Two of these ribs hold each tail boom's socket in the wing, with their inner faces 44 apart; 600 a year. They pass the tail's load into the spars and skins.

Dimensions are aft of the leading edge, then above the flat underside. The wing is 45 thick with 0.6 skins. Its main spar is 28 square at (100, 22), its rear spar 6 x 18 at (235, 15). A plywood collar, 41 square and 6 thick, is glued to each rib's inner face and widens its bond on the main spar. The 34 mm socket sits in two cross plates 6 thick, whose 12 mm high tabs reach the ribs at (250, 1.3) and (381, 9.3), tilted 3.5 degrees. A 6 mm pin crosses at (362, 8). A cable grommet for a 14 mm hole goes at (130, 23), and two air hoses pass near (52, 22).

Aft of 335 a round fairing, 62 inside, surrounds the socket. Each boom carries half of the tail's load, 50 N, which acts 1,142 aft.

The cross plates turn 50 N at the tail into 50 x 892 / 131 = 340 N at the rear plate, 170 N a rib. The rib therefore grows a lobe that runs below and behind the wing to 388 aft. The weakest section is at the rear window, 178 aft. If the main spar takes all the twist, 25 N x 964 mm = 24 N·m acts there; over about 370 mm³ that is 65 MPa.

The fairing sets the thickness. With 2 mm of aluminium, the lobe's lower corner lies 29 from the socket's axis, inside the fairing's 31. Plywood 6 mm thick would reach 32.5 and foul it.

The laser cuts outline, spar holes, tab slots and windows in one go, with 0.15 a side for sliding on to the spars. The front window passes the hoses. The faces are abraded and degreased for epoxy.

The part in CadQuery (millimetres):

```python
"""Boom rib."""

import math
import cadquery as cq

BOND = 0.1
SLIP = 0.15  # on each side, where a laser-cut piece slides onto a spar, tube or strip
CLEAR = {2.2: 2.6, 2.5: 2.7, 3: 3.4, 4: 4.5, 5: 5.5, 6: 6.6}  # holes that screws pass
WING_Z = 310
WING_TILT = 3.5
UPPER = ((1, 8, 35), (1, 31, 25), (1, 104, 18), (1, 252, 12), (1, 620, 14.85))  # flat, radius, angle: from the leading edge aft
LOWER = ((1, 6, 60), (1, 27, 22), (1, 200, 8))  # flat-bottomed section
SKIN = 0.6
NOSE_LAP = 8
THICK_RIB = 6
RIB_END = 325
METAL_RIB = 2
SPAR_Y = 100
SPAR_Z = 22
SPAR = 28
REAR_SPAR_Y = 232
REAR_SPAR_Z = 15
REAR_SPAR = 6
REAR_SPAR_HEIGHT = 18
DOWEL_AT, DOWEL_HOLE, LEAD_AT, LEAD_D = (216, 16), 6.1, (130, 23), 14
BOOM_Z = 296
PIN_Y = 362
PIN_D = 6
SOCKET_PLATES = (253, 384)
SOCKET_TAB = 12


def sin(degrees):
    return math.sin(math.radians(degrees))


def cos(degrees):
    return math.cos(math.radians(degrees))


def in_wing(y, z):
    z -= WING_Z
    return y * cos(WING_TILT) - z * sin(WING_TILT), y * sin(WING_TILT) + z * cos(WING_TILT)


def pane(x, y, radius=0):
    body = (
        cq.Workplane("XY")
        .center(sum(x) / 2, sum(y) / 2)
        .rect(x[1] - x[0], y[1] - y[0])
        .extrude(METAL_RIB)
    )
    return body.edges("|Z").fillet(radius) if radius else body


def holes(d, *centres):
    return cq.Workplane("XY").pushPoints(centres).circle(d / 2).extrude(METAL_RIB)


def inward(heading):
    return cq.Vector(sin(heading), -cos(heading))


def surface(steps, end, inset=0.0, side=1, lift=0.0):
    """One side of an aerofoil, inset from the outside: its flats as two points and its arcs as three. The last flat runs to end."""
    at, heading, runs = cq.Vector(0, 0), 90, []
    for flat, radius, angle in (*steps, (None, 0, 0)):
        after = at + cq.Vector(cos(heading), sin(heading)) * (flat or (end - at.x) / cos(heading))
        runs.append([at + inward(heading) * inset, after + inward(heading) * inset])
        if radius:
            centre = after + inward(heading) * radius
            runs.append([centre - inward(heading - angle * k / 2) * (radius - inset) for k in range(3)])
            heading -= angle
            at = centre - inward(heading) * radius
    return [[(p.x, lift + side * p.y) for p in run] for run in runs]


EDGE_Z = surface(LOWER, RIB_END)[-1][-1][1]  # the leading edge above the flat bottom


def wing_foil(inset, end):
    upper = surface(UPPER, end, inset, 1, EDGE_Z)
    lower = surface(LOWER, end, inset, -1, EDGE_Z)
    outline = cq.Workplane("XY").moveTo(*upper[0][0])
    for run in upper:
        outline = outline.lineTo(*run[1]) if len(run) == 2 else outline.threePointArc(run[1], run[2])
    outline = outline.lineTo(*lower[-1][-1])
    for run in lower[:0:-1]:
        outline = outline.lineTo(*run[0]) if len(run) == 2 else outline.threePointArc(run[1], run[0])
    return outline.close().extrude(METAL_RIB)


def rib_web():
    """A wing rib's outline with its lightening and cable holes."""
    return (
        wing_foil(SKIN + BOND, RIB_END)
        .cut(pane((-1, NOSE_LAP + BOND), (-1, 50)))
        .cut(holes(LEAD_D + 2 * BOND, LEAD_AT))
        .cut(pane((42, 76), (11, 31), 8))
        .cut(pane((144, 204), (8, 27), 8))
        .cut(holes(DOWEL_HOLE, DOWEL_AT))
    )


def spar_holes():
    spar = (
        cq.Workplane("XY")
        .center(SPAR_Y, SPAR_Z)
        .rect(SPAR + 2 * SLIP, SPAR + 2 * SLIP)
        .extrude(METAL_RIB)
    )
    rear_spar = (
        cq.Workplane("XY")
        .center(REAR_SPAR_Y + REAR_SPAR / 2, REAR_SPAR_Z)
        .rect(REAR_SPAR + 2 * SLIP, REAR_SPAR_HEIGHT + 2 * SLIP)
        .extrude(METAL_RIB)
    )
    return spar.union(rear_spar)


BOOM_LOBE = ((178, 5), (205, -17), (243, -20), (300, -19), (387, -13), (387, 13), (300, 15), (262, 15), (243, 4))  # about the boom's axis

lobe = (
    cq.Workplane("XY")
    .polyline([in_wing(y, BOOM_Z + z) for y, z in BOOM_LOBE])
    .close()
    .extrude(METAL_RIB)
)

sockets = (
    cq.Sketch()
    .push([in_wing(y - THICK_RIB / 2, BOOM_Z) for y in SOCKET_PLATES])
    .rect(THICK_RIB + 2 * SLIP, SOCKET_TAB + 2 * SLIP, angle=WING_TILT)
)

result = (
    rib_web()
    .union(lobe)
    .cut(holes(CLEAR[PIN_D], in_wing(PIN_Y, BOOM_Z)))
    .cut(cq.Workplane("XY").placeSketch(sockets).extrude(METAL_RIB))
    .cut(spar_holes())
)
```
